Design the rear cover of a robot arm's joint. It protects a driver board from dew and knocks in a greenhouse, and comes off for service. 90 a year.

Distances run backward from the housing's rear face, on the joint's axis.
- The housing is 112 across with a 100 mm bore. A foam gasket on its face is 3 thick and should be squeezed to 2.
- Three pillars with M3 threads stand on an 86 mm circle and end at 28.6.
- Plugs and bent leads on the board reach back to 38.
- One of the joints swings about an upright axis 184 in front of the housing's face, and passes a flat wall 235 from that axis. Keep at least 5 mm clear.
- Another joint carries its cover on top, facing up.
- The screws' heads must not stand out.

The cover is a thin cup with inner bosses and a stepped rim. At 90 a year that suits nylon powder printing: PA12 is tough, and no mould is needed.

The wall is 2.5 mm. The inside is 38.5 mm deep, just past the leads, so the cover ends at 41 mm. Swinging, a sharp rear edge would reach √(225² + 56²) = 232 mm from the axis and pass the wall with only 3 mm. Rounded to 16 mm, the edge reaches 229 mm and leaves 6 mm.

The rim stops 2 mm from the housing, which sets the gasket's squeeze. A thin ring inside it enters the housing's bore by 3 mm with 0.3 mm of play and centres the cover.

Three 10 mm bosses reach forward to the pillars, so the screws clamp against solid posts and cannot crush the gasket further. The heads sit deep in 6.4 mm bores, on 3 mm of material.

The gasket does not seal the screws: their 3.4 mm holes lie inside its ring. On the cover that faces up, dew stands in the bores and would creep under dry heads to the board. So each head is bedded in neutral-cure silicone sealant: a bead under the head, clear of the thread and of the key's socket. It cures overnight. Whenever the cover has been off, the old sealant is scraped out and a fresh bead laid.

The part in build123d (millimetres):

```python
"""Large cap. z points forward, toward the joint's output; the housing's rear face lies at z = -51."""

import math
from functools import cache
from types import SimpleNamespace
from build123d import *

BUSH_HOLE = 10


class JointSize:
    """One size of arm joint. z runs along its axis toward the output, from the neck's axis; the neck points along x."""


def joint_size(**sizes):  # all that lies inside the housing
    j = JointSize()
    vars(j).update(sizes)
    j.reducer_z, j.wall_z, j.bearing_w, j.seal_w = 18, 6, 7, 4
    j.flange_z = j.front + 1
    j.seat_z = j.reducer_z + 3  # the reducer's bolt face, ahead of its pilot
    j.pocket = j.reducer + 1  # clears the reducer's rim
    j.barrel = j.pocket + 7  # outside of the housing round the reducer; it tapers to d at the cap
    j.plate_z = j.wall_z - j.stator_length - j.plate_gap  # front face of the bearing plate
    j.brake_z = j.plate_z - 9
    j.brake_back = j.brake_z - 12
    j.shaft_end = j.brake_back - 4
    j.track_z = j.shaft_end - 3.5  # magnet tracks of both encoders
    j.head_z = j.track_z - 2.4  # back of their read head
    j.board_z = j.track_z - 5.5
    j.cap_z = j.board_z - j.cap_room  # the tallest plug, and a bend of three diameters over it
    j.collar = j.shaft + 3.6
    j.rotor_z = j.wall_z - 2 - j.rotor_length
    return j


LARGE = joint_size(name="Large", d=112, front=51, rear=-51, output=58, neck=75, neck_d=92, blend=4, seat=89, socket=74, socket_depth=14, spigot_bore=60,
                   radial=(5, 16, 8), reducer=110, pilot=86, reducer_screws=(4, 25, 12, 102), reducer_head_z=38, output_ring=(85, 34), wave_d=61, wave_back=38, output_screws=(5, 16, 8, 48),
                   stator=(76, 48), stator_length=28, rotor_length=24, plate_gap=2, plate=100, plate_screws=(4, 16, 3, 88), shaft=30, bearing=42, seal=38, shaft_bore=20, wave_seat=26,
                   inner_bearing=(17, 23), quill=(18, 13), key=(4, 16), brake=74, brake_circle=64, cable_r=44, cable_slot=22, lead_r=32, lead_slot=10, cap_edge=16, cap_room=34, tube=(78, 60),
                   pin=(5, 14), socket_pin=(4, 12), tracks=(19, 14.5, 13), board=94, board_bore=14, pillars=86, notch=14, core=2.7, phase=2.2,
                   # Plugs on the board: x, y, height of the socket, and height when mated.
                   plugs={"neck power": (22, 0, 10, 19), "quill power": (-22, 0, 10, 19), "neck signal": (23, 13, 6, 8), "quill signal": (-19, 12, 6, 8), "motor": (0, -24, 15, 21),
                          "brake": (-24, 24, 6, 8), "encoder": (-8, 24, 4.5, 7)})
LEAD_IN = 0.5
BOARD_T = 1.6
CAP_PILLAR, CAP_WALL = 20, 2.5
CAP_SPIGOT = SimpleNamespace(length=3, wall=1.5, play=0.3)  # centres the cap in the housing
GASKET_T, GASKET_SQUEEZE = 3, 1  # closed-cell foam, which takes up the scatter of brake, pillars, board and cap
HOSE_SPIGOT = SimpleNamespace(d=27.5, length=36, lap=8)
CLEARANCE = {3: 3.4, 4: 4.5, 5: 5.5, 6: 6.6, 8: 9, 10: 11, 12: 13.5}
UP, DOWN = (Align.CENTER, Align.CENTER, Align.MIN), (Align.CENTER, Align.CENTER, Align.MAX)
FLIP = Rot(180, 0, 0)


def polar(r, angle):
    return r * math.cos(math.radians(angle)), r * math.sin(math.radians(angle))


def circle_of(count, d, z, start=0, turn=Location()):
    """Places on a bolt circle."""
    return [Pos(*polar(d / 2, start + 360 * k / count), z) * turn for k in range(count)]


def chamfered(points):
    """The corners of a closed outline; a third number breaks that corner by so much."""
    out = []
    for before, p, after in zip(points[-1:] + points[:-1], points, points[1:] + points[:1]):
        if len(p) == 2:
            out.append(p)
        else:
            out += [tuple(u + (v - u) * p[2] / math.dist(p[:2], q[:2]) for u, v in zip(p[:2], q)) for q in (before, after)]
    return out


def outline(points, plane=Plane.XY, r=0):
    with BuildSketch(plane) as sketch:
        Polygon(*chamfered(list(points)), align=None)
        if r:
            fillet(sketch.vertices(), r)
    return sketch.sketch


def turned(points, mode=Mode.ADD):
    """Revolves a half section, given as (radius, z), about the z axis."""
    revolve(outline(points, Plane.XZ), Axis.Z, mode=mode)


def pegs(places, d, length, mode=Mode.ADD, align=UP):
    with Locations(*places):
        Cylinder(d / 2, length, align=align, mode=mode)


def cut_through(places, d, depth):
    pegs(places, d, depth, Mode.SUBTRACT, DOWN)


def pillar_places(j, z):
    return circle_of(3, j.pillars, z, 30, FLIP)


CAP_SCREW_DROP = BOARD_T + CAP_PILLAR + 3  # from the board's underside to the heads of the cap's screws


def joint_cap(j, hose_at=None):
    """hose_at: the place of a spigot's end, if the cap has one for the hose."""
    rim, boss, s = j.rear - GASKET_T + GASKET_SQUEEZE, j.board_z - BOARD_T - CAP_PILLAR, CAP_SPIGOT
    r, tip = (j.plate - s.play) / 2, j.rear + s.length
    with BuildPart() as part:
        if hose_at:
            pegs([hose_at], HOSE_SPIGOT.d, HOSE_SPIGOT.length, align=DOWN)
        for inset, mode in ((0, Mode.ADD), (CAP_WALL, Mode.SUBTRACT)):
            with BuildSketch(Plane.XZ) as section:
                Polygon((0, rim), (0, j.cap_z + inset), (j.d / 2 - inset, j.cap_z + inset), (j.d / 2 - inset, rim), align=None)
                fillet(section.vertices().sort_by_distance((j.d, j.cap_z, 0))[0], j.cap_edge - inset)
            revolve(axis=Axis.Z, mode=mode)
        turned([(r - s.wall, rim - 2), (j.d / 2 - 1, rim - 2), (j.d / 2 - 1, rim), (r, rim), (r, tip, LEAD_IN), (r - s.wall, tip)])
        pegs(pillar_places(j, boss), 10, boss - j.cap_z - 2)
        cut_through(pillar_places(j, j.cap_z), 6.4, j.board_z - CAP_SCREW_DROP - j.cap_z)  # the heads are bedded in silicone sealant, as the gasket lies outside them
        cut_through(pillar_places(j, j.cap_z), CLEARANCE[3], boss - j.cap_z)
        if hose_at:
            cut_through([hose_at], BUSH_HOLE, HOSE_SPIGOT.length)
    return part.part


@cache
def make_large_cap():
    return joint_cap(LARGE)


result = make_large_cap()
```
